Last pinion in a servo's gear train. It turns on a fixed, hardened 2.0 mm pin and drives the output wheel. Datum is the pin's axis, z=0 at the pinion's lower end.

The output wheel has 40 teeth, module 0.4, 20°, shift -0.35, at 10.6 mm centres, from z=0.1 to 3.9. A driving wheel 2.0 mm thick has to be joined to our pinion at z=4.35 to 6.35; its hole will be cut to suit. We want 13 teeth. A brass bush faces the upper end at z=6.45. Below, at z=-0.1, another gear's end turns faster on the same pin, and a neighbouring wheel's rim comes within 1.62 mm of the pin's axis up to z=-0.2. Stall torque is 0.48 N m, the tooth force 169 N. Greased, sealed in. 20,000 a year.

With 169 N on teeth of module 0.4, contact stress is about 1,600 MPa, so I choose 16MnCr5, hobbed and then case-hardened. Thirteen teeth would be undercut and thin at the root; a shift of +0.35 thickens them and matches the wheel's -0.35, so centres stay at 10.6.

The hob runs the full length. At the top 2.0 mm the teeth are turned down from 6.28 to 5.5 mm, and these stumps key into the wheel's hole. They carry 0.48 N m at about 480 / (13 x 0.3 x 2 x 2.6) = 24 MPa, where a plain round press fit could slip. The step also sets the wheel's height.

At the bottom a 3.0 mm collar, 0.2 high, rubs on the gear below at a small radius. It is slimmer than the gap to the neighbouring rim, and it raises the teeth from 0.2 to 0.4 mm above that rim. The bore is 2.02 mm, reamed, and leaves 1.2 mm of steel under the teeth. Length is 6.35 mm, which keeps 0.1 mm of float at each end.

The model, in CadQuery:

```python
"""Third pinion."""

from math import acos, cos, degrees, pi, radians, sin, tan
import cadquery as cq

BACKLASH = 0.01


class Gear:
    def __init__(self, module, teeth, shift, backlash=BACKLASH):
        self.module = module
        self.teeth = teeth
        self.shift = shift
        self.backlash = backlash


PRESSURE_ANGLE = 20
PINION_3 = Gear(0.4, 13, 0.35)
WHEEL_3_T = 2.0
PINION_3_L = 6.35
STUB_3_D = 5.5
THRUST_D = 3.0
THRUST_L = 0.2
PIN_D = 2.0
PIN_PLAY = 0.02
EDGE = 0.15  # lead-in on small turned parts


def tip_d(gear):
    return gear.module * (gear.teeth + 2 + 2 * gear.shift)


def root_d(gear):
    return gear.module * (gear.teeth - 2.5 + 2 * gear.shift)


def half_tooth(gear, d, backlash):
    """Half the angle that an involute tooth takes up on the diameter d."""
    pitch_d, angle = gear.module * gear.teeth, radians(PRESSURE_ANGLE)
    thickness = gear.module * (pi / 2 + 2 * gear.shift * tan(angle)) - backlash
    roll = acos(min(1, pitch_d * cos(angle) / d))
    return degrees(thickness / pitch_d + tan(angle) - angle - tan(roll) + roll)


def polar(d, angle):
    return (d / 2 * cos(radians(angle)), d / 2 * sin(radians(angle)))


def teeth(gear):
    """The outline of a spur gear, with a tooth on +x."""
    outside, inside, step = tip_d(gear), root_d(gear), 360 / gear.teeth
    flank = [(d, half_tooth(gear, d, gear.backlash)) for d in (inside, (inside + outside) / 2, outside)]
    outline = cq.Workplane("XY").moveTo(*polar(inside, -flank[0][1]))
    for at in (k * step for k in range(gear.teeth)):
        rise, fall = ([polar(d, at + side * half) for d, half in flank] for side in (-1, 1))
        outline = (
            outline.threePointArc(rise[1], rise[2])
            .threePointArc(polar(outside, at), fall[2])
            .threePointArc(fall[1], fall[0])
            .threePointArc(polar(inside, at + step / 2), polar(inside, at + step - flank[0][1]))
        )
    return outline.close()


def pinion_blank(gear, length, stub_d=None, stub_l=0.0, thrust=0.0):
    """The turned outside of a pinion as (diameter, z) from the bottom up. Its teeth are turned down to stub_d at the bottom, or at the top if it has a thrust collar."""
    tip = tip_d(gear)
    if thrust:
        foot = [(THRUST_D, 0), (THRUST_D, thrust), (tip - 2 * EDGE, thrust), (tip, thrust + EDGE)]
        return foot + [(tip, length - stub_l), (stub_d, length - stub_l), (stub_d, length - EDGE), (stub_d - 2 * EDGE, length)]
    foot = [(stub_d - 2 * EDGE, 0), (stub_d, EDGE), (stub_d, stub_l), (tip, stub_l)] if stub_d else [(tip - 2 * EDGE, 0), (tip, EDGE)]
    return foot + [(tip, length - EDGE), (tip - 2 * EDGE, length)]


PINION_3_BLANK = pinion_blank(PINION_3, PINION_3_L, STUB_3_D, WHEEL_3_T, THRUST_L)

blank = (
    cq.Workplane("XZ")
    .polyline([(0, 0), *[(d / 2, z) for d, z in PINION_3_BLANK], (0, PINION_3_L)])
    .close()
    .revolve(360, (0, 0), (0, 1))
)
pinion = (
    teeth(PINION_3)
    .extrude(PINION_3_L)
    .intersect(blank)
    .cut(cq.Workplane("XY").circle((PIN_D + PIN_PLAY) / 2).extrude(PINION_3_L))
)

result = pinion
```
